We need the frame of a small badge reel, 20,000 a year, for indoor wear. Datum: the spool's axis, with z = 0 in the cord's plane and the front positive.

- Spool: rear bore 4.6 mm, flanges 28.9 mm across, from z = -3.8 to 4.6.
- Power spring: strip 6 mm wide, z = -2.55 to 3.45. Its inner end crosses the axis, with 4.4 mm between its bends, and must stand still under 11 N mm.
- Front cover, ABS: closes at z = 4.8 with a lip 29.5 mm across and 0.7 mm deep. Its 4.2 mm sleeve steadies the spool's support from z = 3.6.
- Cord guide: 5.5 mm across, 3.2 long, with a 6.5 x 1 mm collar at mid-length. It lies in z = 0, outer end 19 mm below the axis, and goes in from the front.
- Swivel rivet, 6 mm above the axis: head 5.5 x 0.7 mm inside, shoulder 3.2 x 1.4 mm. The clip's flat jaw turns at z = -6.3.

A snagged cord pulls 30 N; a thumb presses the jaw with 20 N, 12 mm from the rivet.

Everything in the reel hangs on this piece, so it is one ABS moulding, which also welds to the ABS cover. Walls are 1.2 mm with 1° of draft.

A 4.4 mm post gives the spool 0.1 mm of play a side. A 1 mm slot down the post takes the spring's tang, whose hook lies behind the post, so that it cannot turn. The post is cored 2 mm wide from behind, so that its root is not a thick lump.

The wall follows the flanges 0.3 mm away. A nose at the bottom holds the cord guide in a seat with 0.05 mm a side, open to the front so that the guide drops in and the mould needs no slide there. Behind it a funnel clears the cord.

The rivet's head lies in a pocket 1.1 mm deep, below the floor and clear of the spool. Outside, a ring of 7.9 mm radius stands level with the boss and carries the jaw when the thumb presses its tail.

CAD program (FreeCAD, mm):

```python
"""Back shell."""

import FreeCAD as App
import Part
from FreeCAD import Vector
from math import cos, radians, sin, tan

FLANGE_T = 0.9
GROOVE_W = 5.4
LID_T = 0.8
SPOOL_Z = GROOVE_W / 2 + FLANGE_T
HUB_H = 0.2
CASE_R = 16
WALL = 1.2
DRAFT = 1
ROOT_R = 0.3
FIT = 0.05
PLAY = 0.2
RUN = 0.3
FLOOR_Z = -SPOOL_Z - HUB_H - PLAY
RIM_Z = SPOOL_Z + LID_T + HUB_H + PLAY
BACK_Z = FLOOR_Z - WALL
INSIDE_R = CASE_R - WALL
POST_D = 4.4
POST_SLOT = 1
POST_CORE_D = 2
POST_CORE_Z = -3.7
NOSE_Y = -19
NOSE_W = 8
NOSE_L = 6
NOSE_FLARE = 30
NOSE_R = 1
FUNNEL_FLARE = 50
SWIVEL_Y, BOSS_H, POCKET_D, TRACK_R, TRACK_W = 6, 1.1, 6.2, 7.9, 0.9
GUIDE_D = 5.5
GUIDE_L = 3.2
COLLAR_D = 6.5
COLLAR_L = 1
SHOULDER_D = 3.2


def outline(corners):
    """A closed wire round the corners (point, radius); radius 0 leaves a corner sharp."""
    bends = []
    for i, (point, radius) in enumerate(corners):
        if not radius:
            bends.append((point, None, point))
            continue
        back = (corners[i - 1][0] - point).normalize()
        ahead = (corners[(i + 1) % len(corners)][0] - point).normalize()
        half = back.getAngle(ahead) / 2
        reach = radius / tan(half)
        middle = point + (back + ahead).normalize() * (radius / sin(half) - radius)
        bends.append((point + back * reach, middle, point + ahead * reach))
    edges = []
    for i, (start, middle, end) in enumerate(bends):
        edges.append(Part.LineSegment(bends[i - 1][2], start).toShape())
        if middle is not None:
            edges.append(Part.Arc(start, middle, end).toShape())
    return Part.Wire(edges)


def turned(*corners):
    """A round solid from the corners (r, z) of its section; a third number rounds that corner."""
    section = outline([(Vector(c[0], 0, c[1]), c[2] if len(c) == 3 else 0) for c in corners])
    return Part.Face(section).revolve(Vector(0, 0, 0), Vector(0, 0, 1), 360)


def lean(height, draft=DRAFT):
    return height * tan(radians(draft))


GUIDE_Y, FUNNEL_Z = NOSE_Y + GUIDE_L / 2, GUIDE_D / 2 + 2 * FIT
SEATS = (GUIDE_D + 2 * FIT, GUIDE_L + 2 * PLAY), (COLLAR_D + 2 * FIT, COLLAR_L + 2 * FIT)


def flared(y, width, length, angle, z, grow=0, radius=0):
    """A plan at z that widens from y toward the spool, with all its sides moved out by grow.

    The radius rounds its two narrow corners.
    """
    a = radians(angle)
    y, length = y - grow, length + 2 * grow
    narrow = width / 2 + grow * (1 / cos(a) - tan(a))
    wide = narrow + length * tan(a)
    return outline([
        (Vector(-narrow, y, z), radius),
        (Vector(narrow, y, z), radius),
        (Vector(wide, y + length, z), 0),
        (Vector(-wide, y + length, z), 0),
    ])


def nose(depth):
    """The lobe round the cord guide, from the seam toward the back."""
    size = NOSE_Y, NOSE_W, NOSE_L, NOSE_FLARE
    seam = flared(*size, z=RIM_Z, radius=NOSE_R)
    back = flared(*size, z=RIM_Z - depth, grow=-lean(depth), radius=NOSE_R - lean(depth))
    return Part.makeLoft([back, seam], True, True)


def funnel():
    size = NOSE_Y + GUIDE_L, GUIDE_D + 2 * PLAY, NOSE_L / 2, FUNNEL_FLARE
    height = RIM_Z + FUNNEL_Z
    return Part.makeLoft(
        [flared(*size, z=-FUNNEL_Z), flared(*size, z=RIM_Z, grow=lean(height))], True, True
    )


def pocket(y, z, width, length, draft=DRAFT):
    """A rectangular pocket that widens from z up to the rim."""
    sections = []
    for level, grow in (z, 0), (RIM_Z, lean(RIM_Z - z, draft)):
        dx, dy = width / 2 + grow, length / 2 + grow
        sections.append(Part.makePolygon([
            Vector(-dx, y - dy, level),
            Vector(dx, y - dy, level),
            Vector(dx, y + dy, level),
            Vector(-dx, y + dy, level),
            Vector(-dx, y - dy, level),
        ]))
    return Part.makeLoft(sections, True, True)


def guide_seat():
    barrel, collar = [
        Part.makeCylinder(d / 2, length, Vector(0, GUIDE_Y - length / 2, 0), Vector(0, 1, 0))
        for d, length in SEATS
    ]
    return barrel.fuse(collar)


def port():
    """The guide drops into its seat from the front; behind it a funnel clears the cord on its way to the drum."""
    room = guide_seat()
    for size in SEATS:
        room = room.fuse(pocket(GUIDE_Y, 0, *size))
    return room.fuse(funnel())


post, top = POST_D / 2, RIM_Z - PLAY

# body with its nose, cored under the post; its wall keeps the cord in the spool's groove
shell = (
    turned((0, POST_CORE_Z), (POST_CORE_D / 2, POST_CORE_Z, ROOT_R), (POST_CORE_D / 2, BACK_Z),
           (CASE_R - lean(RIM_Z - BACK_Z), BACK_Z, WALL), (CASE_R, RIM_Z), (0, RIM_Z))
    .fuse(nose(RIM_Z + COLLAR_D / 2 + WALL))
    .cut(turned((0, RIM_Z), (INSIDE_R, RIM_Z), (INSIDE_R - lean(RIM_Z - FLOOR_Z), FLOOR_Z, ROOT_R), (post, FLOOR_Z, ROOT_R),
                (post - lean(top - FLOOR_Z), top, ROOT_R), (0, top)))
    .cut(port())
)

# slot for the spring's tang
shell = shell.cut(pocket(0, -GROOVE_W / 2, 2 * POST_D, POST_SLOT, DRAFT / 2))

# swivel boss, sunk from inside for the rivet's head, and the track that bears the jaw when it is squeezed
boss = turned((0, BACK_Z), (0, BACK_Z - BOSS_H), (POCKET_D / 2 + BOSS_H, BACK_Z - BOSS_H, ROOT_R), (POCKET_D / 2 + WALL, BACK_Z))
sink = turned((0, FLOOR_Z - BOSS_H), (POCKET_D / 2, FLOOR_Z - BOSS_H, ROOT_R), (POCKET_D / 2, FLOOR_Z), (0, FLOOR_Z))
bore = Part.makeCylinder((SHOULDER_D + RUN) / 2, BOSS_H + WALL, Vector(0, SWIVEL_Y, BACK_Z - BOSS_H))
track = turned((TRACK_R - TRACK_W / 2, BACK_Z), (TRACK_R - TRACK_W / 2 + FIT, BACK_Z - BOSS_H, ROOT_R),
               (TRACK_R + TRACK_W / 2 - FIT, BACK_Z - BOSS_H, ROOT_R), (TRACK_R + TRACK_W / 2, BACK_Z))
swivel = Vector(0, SWIVEL_Y, 0)
shell = (
    shell.fuse(boss.translated(swivel))
    .cut(sink.translated(swivel))
    .cut(bore)
    .fuse(track.translated(swivel))
)

result = shell.removeSplitter()
Part.show(result)
```
